Please design the housing of a small air-driven swing clamp; we need 1,200 a year. It is a 20 mm cylinder, 105.5 mm long, for up to 10 bar.

Measure from the rear face, and radii from the bore's axis:
- Both ends need four M5 threads on a 22 mm square.
- An end cap and a rod cover enter from the ends. Each has a 21.8 mm flange, 2 mm thick, whose inner face sits 6.1 mm in. A DIN 472 22 x 1 circlip holds the rear one and an SB 22 snap ring the front one.
- M5 air fittings go at 13 and 79.5 mm, on one side.
- On that side, at 58 mm, an M6 x 0.75 guide screw seats its head at radius 18.7, over a 4.5 x 1 O-ring.

Magnetic switches must attach along the other three sides. The rear screws carry 26 N m of bending. Expect coolant and chips. We can buy one simple tool.

The switches need slots along the body, and ports and guide screw lie in one line, so the section does most of the work. It is a 6063-T6 extrusion, sawn to length, and its die is the one tool we buy.

Four corner ribs of 5 mm radius surround the M5 holes. A rib on the port side rises to 19 mm from the axis, and the other three sides carry dovetails for switches. The wall between bore and dovetail is 2.5 mm, so 10 bar causes only 1 × 10 / 2.5 = 4 MPa. It thins to 1 mm at the circlip groove.

Each mouth is 22 mm across and ends in a step for the flange. A 30-degree lead follows, so that seals enter the bore uncut. Spot faces seat the fittings and the guide screw. Each port narrows to a 2 mm passage.

The bore is honed, hard anodised and polished for the piston seal. The threads are plugged in the bath, because the coating would tighten them.

The model, in FreeCAD:

```python
"""Body."""

import math

import FreeCAD as App
import Part
from FreeCAD import Vector

BORE = 20
EDGE = 0.3  # broken edges
LEAD_IN = 0.5
M5 = 5
M5_CORE = 4.2
M6 = 6
BODY_L = 105.5
BODY_W = 32
HOLE_PITCH = 22  # UNITOP pattern for a 20 mm bore
CORNERS = [(x * HOLE_PITCH / 2, y * HOLE_PITCH / 2) for x, y in ((1, 1), (1, -1), (-1, -1), (-1, 1))]
RIB_R = (BODY_W - HOLE_PITCH) / 2
LIP_H, DOVETAIL_FLOOR, PORT_FACE = 15.7, 12.5, 19  # from the axis
DOVETAIL_MOUTH, DOVETAIL_ROOT = 11, 14
PORT_RIB_W, PORT_RIB_ROOT = 10.5, 14.5
PROFILE_R = 0.6
MOUNT_DEPTH = 12
MOUNT_SINK = 6
MOUTH_D = 22
CIRCLIP_GROOVE_D, CIRCLIP_GROOVE_W, CIRCLIP_GROOVE_AT = 23, 1.1, 3  # DIN 472 for a 22 mm bore
SNAP_GROOVE_D, SNAP_GROOVE_W = 22.6, 1.3  # for snap ring SB 22
FLANGE_AT = CIRCLIP_GROOVE_AT + CIRCLIP_GROOVE_W  # from each end of the body
FLANGE_T = 2
MOUTH_DEPTH = FLANGE_AT + FLANGE_T
SEAL_LEAD, SEAL_LEAD_ANGLE = 0.8, 30  # where seals enter the bore
REAR_PORT_AT, GUIDE_AT, FRONT_PORT_AT = 13, 58, 79.5
PORT_SPOT_D, GUIDE_SPOT_D, SPOT_DEPTH = 9, 9.5, 0.3  # spot faces under the fittings and the guide screw
PORT_SEAT_D, PORT_SEAT_DEPTH = 7.2, 0.4  # the inner step, for a fitting's sealing ring
PORT_SINK = 5.6
PORT_THREAD, PORT_DRILLED, PORT_JET_D = 5, 7, 2  # M5 x 0.8 air port: depths and passage
GLAND_D, GLAND_L, GLAND_LEAD = 6.2, 1.8, 0.2  # in the body


def turned(*points):
    """A turned piece, from (diameter, z) corners."""
    corners = [Vector(d / 2, 0, z) for d, z in points]
    face = Part.Face(Part.makePolygon(corners + corners[:1]))
    return face.revolve(Vector(0, 0, 0), Vector(0, 0, 1), 360)


def body_outline():
    """The extruded section: four corner ribs, three switch dovetails, and the port rib toward +X."""
    lip_end = HOLE_PITCH / 2 - math.sqrt(RIB_R**2 - (LIP_H - HOLE_PITCH / 2) ** 2)  # where a lip meets its rib
    dovetail = [
        (-lip_end, LIP_H),
        (-DOVETAIL_MOUTH / 2, LIP_H),
        (-DOVETAIL_ROOT / 2, DOVETAIL_FLOOR),
        (DOVETAIL_ROOT / 2, DOVETAIL_FLOOR),
        (DOVETAIL_MOUTH / 2, LIP_H),
        (lip_end, LIP_H),
    ]
    port_rib = [
        (BODY_W / 2, HOLE_PITCH / 2),
        (BODY_W / 2, PORT_RIB_ROOT / 2),
        (PORT_FACE, PORT_RIB_W / 2),
        (PORT_FACE, -PORT_RIB_W / 2),
        (BODY_W / 2, -PORT_RIB_ROOT / 2),
        (BODY_W / 2, -HOLE_PITCH / 2),
    ]
    # clockwise from +Y, each side followed by the rib of its corner
    sides = [dovetail, port_rib, [(-x, -y) for x, y in dovetail], [(-y, x) for x, y in dovetail]]
    sides = [[Vector(x, y, 0) for x, y in side] for side in sides]
    edges = []
    for i, (x, y) in enumerate(CORNERS):
        side, following = sides[i], sides[(i + 1) % 4]
        edges += [Part.LineSegment(a, b).toShape() for a, b in zip(side, side[1:])]
        crest = Vector(x, y, 0) * (1 + RIB_R / math.hypot(x, y))
        edges.append(Part.Arc(side[-1], crest, following[0]).toShape())
    return Part.Face(Part.Wire(edges))


lead = SEAL_LEAD * math.tan(math.radians(SEAL_LEAD_ANGLE))

body = body_outline().extrude(Vector(0, 0, BODY_L))
profile_edges = [
    e for e in body.Edges
    if abs(e.CenterOfMass.z - BODY_L / 2) < 1
    and min(abs(e.CenterOfMass.x), abs(e.CenterOfMass.y)) < PORT_RIB_ROOT / 2 + EDGE
]
body = body.makeFillet(PROFILE_R, profile_edges)
end_edges = [e for e in body.Edges if abs(e.CenterOfMass.z - BODY_L / 2) > 1]
body = body.makeChamfer(EDGE, end_edges)

for x, y in CORNERS:
    body = body.cut(Part.makeCylinder(M5_CORE / 2, BODY_L, Vector(x, y, 0)))
body = body.cut(Part.makeCylinder(BORE / 2, BODY_L))

# each end's frame has its z axis pointing into the body
rear_end = App.Placement()
front_end = App.Placement(Vector(0, 0, BODY_L), App.Rotation(Vector(1, 0, 0), 180))
mount = turned(
    (0, 0),
    (MOUNT_SINK, 0),
    (M5, (MOUNT_SINK - M5) / 2),
    (M5, MOUNT_DEPTH),
    (0, MOUNT_DEPTH),
)
for end, groove_d, groove_w in ((rear_end, CIRCLIP_GROOVE_D, CIRCLIP_GROOVE_W), (front_end, SNAP_GROOVE_D, SNAP_GROOVE_W)):
    mouth = turned(
        (0, 0),
        (MOUTH_D + 2 * LEAD_IN, 0),
        (MOUTH_D, LEAD_IN),
        (MOUTH_D, FLANGE_AT - groove_w),
        (groove_d, FLANGE_AT - groove_w),
        (groove_d, FLANGE_AT),
        (MOUTH_D, FLANGE_AT),
        (MOUTH_D, MOUTH_DEPTH),
        (BORE + 2 * lead, MOUTH_DEPTH),
        (BORE, MOUTH_DEPTH + SEAL_LEAD),
        (0, MOUTH_DEPTH + SEAL_LEAD),
    )
    body = body.cut(mouth.transformed(end.toMatrix()))
    for x, y in CORNERS:
        body = body.cut(mount.translated(Vector(x, y, 0)).transformed(end.toMatrix()))

port = turned(
    (0, 0),
    (PORT_SPOT_D, 0),
    (PORT_SPOT_D, SPOT_DEPTH),
    (PORT_SEAT_D, SPOT_DEPTH),
    (PORT_SEAT_D, PORT_SEAT_DEPTH),
    (PORT_SINK, PORT_SEAT_DEPTH),
    (M5, PORT_SEAT_DEPTH + (PORT_SINK - M5) / 2),
    (M5, PORT_SEAT_DEPTH + PORT_THREAD),
    (M5_CORE, PORT_SEAT_DEPTH + PORT_THREAD),
    (M5_CORE, PORT_DRILLED),
    (PORT_JET_D, PORT_DRILLED),
    (PORT_JET_D, PORT_FACE),
    (0, PORT_FACE),
)
guide = turned(
    (0, 0),
    (GUIDE_SPOT_D, 0),
    (GUIDE_SPOT_D, SPOT_DEPTH),
    (GLAND_D + 2 * GLAND_LEAD, SPOT_DEPTH),
    (GLAND_D, SPOT_DEPTH + GLAND_LEAD),
    (GLAND_D, SPOT_DEPTH + GLAND_L),
    (M6, SPOT_DEPTH + GLAND_L),
    (M6, PORT_FACE),
    (0, PORT_FACE),
)
inward = App.Rotation(Vector(0, 1, 0), -90)
for hole, at in ((port, REAR_PORT_AT), (port, FRONT_PORT_AT), (guide, GUIDE_AT)):
    body = body.cut(hole.transformed(App.Placement(Vector(PORT_FACE, 0, at), inward).toMatrix()))

result = body
Part.show(result)
```
